A laboratory shaker needs its top, its sides and the upper edge of its back closed. The enclosure comes off for service and is wiped daily with 70% ethanol. It carries no more than a resting hand.

Datum: x from the middle, y back from the bezel's rear edge, z up from the bench, in mm.
- Bezel: its rim is 382 wide inside, with its underside at z 220. It also runs along the bottom, where its upper face is at z 15. A strip 5 wide along the rim's inside is free for 6 mm forward of y 0.
- Chassis sides: outer faces at x ±188.3, up to z 30. M4 threads at z 22, y 82, 154 and 226.
- Chassis rear wall: outer face at y 240.3, up to z 186. M4 threads at x ±155, z 177.
- Chassis front wall: top at z 216.8.
- A supply socket stands out of the rear wall at z 95 and must stay free.
- Needed: 300 a year.

One sheet folded into a U closes top and sides, and a lip folded down at the rear closes the back's upper edge. I use 1.2 mm DC01 steel, laser-cut, folded and powder coated; the coat takes the wiping.

The U is 380 mm wide outside and 377.6 inside, so it passes the chassis with 0.5 mm on each side. The screws draw the sides in across that play, through 5 mm holes for M4. The top's upper face is at z 219, 1 mm under the bezel's rim.

The front edge reaches 4 mm into the rim, which hides it and needs no screws there. The cover is lowered behind the bezel and then pushed forward.

The rear lip hangs 50 mm down, to z 169. It overlaps the rear wall by 17 mm, takes two screws and ends well above the socket. It is narrower than the top, so the corners need no weld.

The model, in build123d:

```python
"""Cover. Here y starts 24 mm ahead of the bezel's rear edge, so the brief's y 0 is y 24; x and z are as in the brief."""

from build123d import *

REAR_Y = 266
COVER_W, COVER_T, COVER_TOP, COVER_Z, COVER_Y = 380, 1.2, 219, 16, 20
SIDE_SCREWS, SIDE_SCREW_Z = (106, 178, 250), 22
COVER_LIP = 50
LIP_SCREWS = (-155, 155)
LIP_SCREW_Z = 177
BEND_R = 1.5


def facing(at, way):
    return Plane(at, z_dir=way).location


def folded(points, t, r):
    """The section of a sheet of thickness t that is bent through the points of its middle line."""
    points = [Vector(p) for p in points]
    ways = [(b - a).normalized() for a, b in zip(points, points[1:])]
    turns = list(zip(ways[:1] + ways, ways + ways[-1:]))
    mitres = [(a + b).cross(Vector(0, 0, t / 2)) / (1 + a.dot(b)) for a, b in turns]
    with BuildSketch() as section:
        Polygon(*[p + m for p, m in zip(points, mitres)], *[p - m for p, m in zip(points, mitres)][::-1], align=None)
        for p, m, (a, b) in list(zip(points, mitres, turns))[1:-1]:
            outward = m if a.cross(b).Z > 0 else -m
            fillet(section.vertices().sort_by_distance(p + outward)[0], r + t)
            fillet(section.vertices().sort_by_distance(p - outward)[0], r)
    return section.sketch


COVER_SCREWS = [facing((s * COVER_W / 2, y, SIDE_SCREW_Z), (s, 0, 0)) for s in (-1, 1) for y in SIDE_SCREWS] + [facing((x, REAR_Y, LIP_SCREW_Z), (0, 1, 0)) for x in LIP_SCREWS]

x, top = (COVER_W - COVER_T) / 2, COVER_TOP - COVER_T / 2
flat_x, end_y = COVER_W / 2 - COVER_T - BEND_R, REAR_Y - COVER_T - BEND_R
with BuildPart() as cover:
    with BuildSketch(Plane.XZ.offset(-COVER_Y)):
        add(folded([(-x, COVER_Z), (-x, top), (x, top), (x, COVER_Z)], COVER_T, BEND_R))
    extrude(amount=COVER_Y - end_y)
    with BuildSketch(Plane.YZ):  # rear lip
        add(folded([(end_y - 5, top), (REAR_Y - COVER_T / 2, top), (REAR_Y - COVER_T / 2, COVER_TOP - COVER_LIP)], COVER_T, BEND_R))
    extrude(amount=flat_x - 2, both=True)
    with Locations(*COVER_SCREWS):
        Hole(2.5, 5)

result = cover.part
```
